Ultraviolet light disinfects the robot's compartments, and none may escape under the doors. Please design the seal behind the feet of a pair of door leaves. Each robot has two such places, and one piece should serve both: 6,000 a year.

Take the middle of the leaves' outer face as datum, at floor level of the compartment. The leaves are 3 mm thick and curved in plan: 130 mm to either side, their face lies 12.5 mm further back. The seal covers those 260 mm. Where the leaves' edge is highest, other strips carry on round the corners; in the other place there are none yet.

The leaves' lower edge is 5 mm above the floor in one place and 2 mm in the other. In the first, the floor begins only 5 mm behind the datum. The leaves close against the seal from the front, by a weak motor, so each may spend no more than 5 N here.

The seal has to follow a curve, stop light and hardly push back. A bow lies on the curve without being bent, so I cut one to the leaves' own plan from flat foam on a steel-rule die.

It is 8 mm high, so it laps the leaf by 3 mm where the edge is highest and by 6 mm where it is lowest. It is 8 mm wide and starts 1 mm behind the outer face. The shut leaf's inside lies at 3 mm, so it squeezes the foam by 2 mm, a quarter of its width.

Soft open-celled foam gives about 4 kPa at that squeeze. On 130 x 6 mm that is 3 N a leaf, inside the limit. A foam twice as stiff would pass it.

Where the floor starts 5 mm back, only the rear 4 mm is glued and the front half overhangs. That is enough for so small a push.

In the other place nothing carries on past the seal's ends, so stray light can still escape through the 2 mm gap round both corners. This seal doesn't cure that: the corners need a black foam lip that closes the 2 mm before the lamps are used.

The model, in build123d:

```python
"""Door seal. A foam bow behind the foot of a pair of leaves; its origin is the middle of their outer face."""

import math
from build123d import *

UP = (0, 0, 1)
WALL = 3
BODY_ROWS = [
    (-270, 20, 264, 20, 221, 220, -20, 60, 0.84, 0.88),
    (-272, 100, 270, 100, 225, 224, -20, 60, 0.84, 0.88),
    (-273, 255, 273, 255, 228, 226, -20, 60, 0.85, 0.88),
    (-271, 420, 272, 420, 229.5, 228, -20, 60, 0.85, 0.88),
    (-266, 590, 265, 590, 229.5, 228, -20, 60, 0.85, 0.89),
    (-258, 750, 252, 750, 229, 227, -35, 60, 0.83, 0.89),
    (-249, 834, 242, 842, 227, 224, -38, 60, 0.81, 0.89),
    (-246.5, 850, 231, 860, 226, 217, -41, 45, 0.80, 0.90),  # shoulder
    (-243.5, 866, 210, 876, 224, 208, -46, 25, 0.79, 0.91),
    (-239, 886, 198, 898, 221, 205, -54, 10, 0.78, 0.91),  # neck
    (-228, 922, 176, 965, 213, 198, -72, -20, 0.76, 0.90),
    (-217, 945, 154, 1028, 205, 192, -70, -20, 0.76, 0.89),  # light strip
    (-211, 953, 149, 1051, 200, 192, -68, -20, 0.76, 0.89),
    (-203, 962, 126, 1069, 195, 188, -68, -30, 0.77, 0.87),  # crown
    (-192, 970, 72, 1080, 188, 183, -72, -45, 0.79, 0.85),
    (-180, 974, 17, 1079, 180, 179, -88, -68, 0.82, 0.83),
]
SLOT_Z = (228, 255)
SEAL_LONG = 260
SEAL_HIGH = 8


def even(rows, pitch):
    """Rows at even steps, on curves that pass through the given ones and never overshoot them."""
    steps = [max(math.dist(a[:2], b[:2]), math.dist(a[2:4], b[2:4])) for a, b in zip(rows, rows[1:])]
    rates = [[(v - u) / h for u, v in zip(a, b)] for a, b, h in zip(rows, rows[1:], steps)]
    slopes = [rates[0], *([2 * p * q / (p + q) if p * q > 0 else 0 for p, q in zip(a, b)] for a, b in zip(rates, rates[1:])), rates[-1]]
    out, count = [], round(sum(steps) / pitch)
    for i in range(count + 1):
        s, k = i * sum(steps) / count, 0
        while k < len(steps) - 1 and s > steps[k]:
            s, k = s - steps[k], k + 1
        t, h = s / steps[k], steps[k]
        out.append([(1 + 2 * t) * (1 - t) ** 2 * a + t * (1 - t) ** 2 * h * p + t * t * (3 - 2 * t) * b + t * t * (t - 1) * h * q
                    for a, b, p, q in zip(rows[k], rows[k + 1], slopes[k], slopes[k + 1])])
    return out


def poles(yf, zf, yr, zr, wf, wr, y1, y2, kf, kr):
    """The right half of a section as three curves: front corner, flank, rear corner."""
    third = (y2 - y1) / 3
    plan = [(0, yf), (kf * wf, yf), (wf, y1 + kf * (yf - y1)), (wf, y1), (wf, y1 + third),
            (wr, y2 - third), (wr, y2), (wr, y2 + kr * (yr - y2)), (kr * wr, yr), (0, yr)]
    return [Vector(x, y, zf + (zr - zf) * (y - yf) / (yr - yf)) for x, y in plan]


def ring(half):
    full = half + [Vector(-p.X, p.Y, p.Z) for p in half[-2::-1]]
    return Wire([Edge.make_bezier(*full[k:k + 4]) for k in range(0, len(full) - 1, 3)])


def inset(row, by, z=None):
    """A level section, smaller all round."""
    z = row[1] if z is None else z
    return ring(poles(row[0] + by, z, row[2] - by, z, row[4] - by, row[5] - by, *row[6:]))


def row_at(z):
    return min(even(BODY_ROWS, 2), key=lambda row: abs(row[1] - z))


def seal_ring():
    """The plan of the foam behind the leaves' feet."""
    return Face(inset(row_at(SLOT_Z[1]), WALL - 2, 0), [inset(row_at(SLOT_Z[1]), WALL + 6, 0)])


with BuildPart() as seal:
    with BuildSketch():
        add(Pos(Y=-row_at(SLOT_Z[1])[0]) * seal_ring())
        Rectangle(SEAL_LONG, 100, mode=Mode.INTERSECT)
    extrude(amount=SEAL_HIGH, dir=UP)

result = seal.part
```
